- Carries two wheels and one driven gear, and turns in a toy's cradle. 20,000 a year.
- Datum: the cradle's middle, x to the right.
- Plates: plain 2.2 mm holes, from 34 to 36.5 mm out on both sides.
- Wheel hubs: blind ribbed bores, 1.9 mm over the ribs, whose floors must end up 83 mm apart.
- Gear: bore 1.95 mm, sitting from x = 15.5 to 20.5, fitted from the right.
- Collar: bore 1.95 mm, from x = −31 to −26.5, fitted from the left.
- Torque: up to 22 mN m from the gear to the wheels.
- Weight: 0.52 N at each wheel, 8.8 mm outside the middle of its plate.
- Up to 950 rpm, dry, indoors, touched by children.

The bores call for a 2 mm rod, and the stresses allow it. Torsion is 22 / (π × 2³ / 16) = 14 MPa; bending at the plate is 0.52 × 8.8 / (π × 2³ / 32) = 6 MPa. Soft cold-heading steel is ample.

It is cut from drawn wire to 83 mm, so both ends bottom in the hubs and the length alone sets the distance between the wheels. One blow forms the 0.3 mm chamfers that lead it into the tight bores. Nickel plating keeps it bright in children's hands.

The gear passes the whole torque through a smooth bore only 0.05 mm tight, so a straight knurl lies under it, from x = 15.8 to 20.2. The gear comes from the right and the collar from the left, and nothing else has to cross the knurl. The rest stays smooth, because it runs in the plates.

The model, in CadQuery:

```python
"""Axle, drawn along z: z is the brief's x, and 0 is the cradle's middle. Smooth but for one straight knurl under the gear, which no other piece has to pass; drawn plain"""

import cadquery as cq

PLY = 2.5  # the wheels' thickness; TRACK runs from the middle of one to the middle of the other
TRACK = 88
HUB_FLOOR = 1.25  # the axle's end bottoms on it
AXLE_D = 2
AXLE_L = TRACK - PLY - 2 * HUB_FLOOR
LEAD_IN = 0.3

result = (
    cq.Workplane("XY", origin=(0, 0, -AXLE_L / 2))
    .circle(AXLE_D / 2)
    .extrude(AXLE_L)
    .edges("%CIRCLE")
    .chamfer(LEAD_IN)
)
```
